The bottom of a small four-wheeled robot ties two side rails together and carries the electronics and cells. Positions are x forward, y left, from its centre.

- Rails: M3 threads at (0, ±61) and (±78.5, ±61). The body is 140 mm wide.
- End caps leave 170.8 mm free in length.
- Driver board: M3 standoffs screwed at (4.25, −15) and (51.75, −50). Two more only rest on the floor, at (4.25, −50) and (51.75, −15).
- Charge board: M3 standoffs at (−70, ±8.7).
- Cell holder: 3.2 mm lug holes at (−26, 44.5) and (−26, −22.5). Lug and mat are 3.1 mm thick together. It must come out from above, on M3 × 5 screws.
- Load: 0.18 kg of cells and holder, 0.05 kg of boards.
- Nothing may stand out below; the robot drives over sills.
- At most 135 g. 2,000 a year.

A flat plate does the whole job, so it is laser cut from 1.9 mm aluminium 5052-H32 and anodised. It weighs 170 × 140 × 1.9 × 0.00268 = 121 g before the holes. Even 1 mm steel would weigh about 185 g.

The length of 170 mm leaves 0.4 mm to each end cap.

The ten holes for rails and standoffs are 3.2 mm, countersunk to 5.7 mm from below, so the heads lie flush. The sink is 1.25 mm deep and leaves 0.65 mm of straight hole.

The cell holder's two holes are tapped M3 instead, because its screws come from above. Lug, mat and floor add up to 5.0 mm, so an M3 × 5 screw ends level with the underside.

There is also a 30 × 4 mm slot under each axle, and nine spare 3.2 mm holes.

The model, in build123d:

```python
"""Floor."""

from build123d import *

SIDES = (1, -1)
WHEELBASE = 155
T = 1.9
BODY_W = 140
PLATE_L = 170
PLATE_R = 1
SCREW_Y = 61
PLATE_SCREW_X = 78.5
M3 = 3
M3_CLEAR = 3.2
M3_SINK = 5.7
PLATE_SCREWS = [(x, s * SCREW_Y) for s in SIDES for x in (-PLATE_SCREW_X, 0, PLATE_SCREW_X)]
FLOOR_SLOT = (30, 4)  # under each axle
FLOOR_PAIRS = [(-26, 22.5), (-32.5, 18.5), (5, 31.5), (69.5, 42)]  # the first pair's right hole is tapped for the cell holder
FLOOR_SINGLES = [(-3, 0), (56, 0)]
DRIVER_PITCH = (47.5, 35)
DRIVER_AT = (28, -32.5)  # the driver board's middle
DRIVER_HOLES = [(a * DRIVER_PITCH[0] / 2, b * DRIVER_PITCH[1] / 2) for a, b in ((-1, 1), (1, -1), (1, 1), (-1, -1))]
CHARGER_HOLES = [(7.5, 8.7), (7.5, -8.7)]
LUG_Y = 33.5
HOLDER_X, HOLDER_Y = FLOOR_PAIRS[0][0], LUG_Y - FLOOR_PAIRS[0][1]
CHARGER_FIXINGS = [(x - WHEELBASE / 2, y) for x, y in CHARGER_HOLES]
DRIVER_FIXINGS = [(DRIVER_AT[0] + x, DRIVER_AT[1] + y) for x, y in DRIVER_HOLES[:2]]  # the other two standoffs only stand on the floor
HOLDER_FIXINGS = [(HOLDER_X, HOLDER_Y + s * LUG_Y) for s in SIDES]
FLOOR_SCREWS = PLATE_SCREWS + DRIVER_FIXINGS + CHARGER_FIXINGS


def floor_blank():
    spares = [(x, s * y) for x, y in FLOOR_PAIRS for s in SIDES if (x, s * y) not in HOLDER_FIXINGS]
    with BuildSketch() as blank:
        RectangleRounded(PLATE_L, BODY_W, PLATE_R)
        with GridLocations(WHEELBASE, 0, 2, 1):
            SlotOverall(*FLOOR_SLOT, rotation=90, mode=Mode.SUBTRACT)
        with Locations(*FLOOR_SCREWS, *FLOOR_SINGLES, *spares):
            Circle(M3_CLEAR / 2, mode=Mode.SUBTRACT)
    return blank.sketch


with BuildPart() as floor:
    extrude(floor_blank(), T)
    with Locations(*[Location((x, y, 0), (180, 0, 0)) for x, y in FLOOR_SCREWS]):
        CounterSinkHole(M3_CLEAR / 2, M3_SINK / 2, T, 90)
    with Locations(*HOLDER_FIXINGS):
        Hole(M3 / 2)  # tapped M3

result = floor.part
```
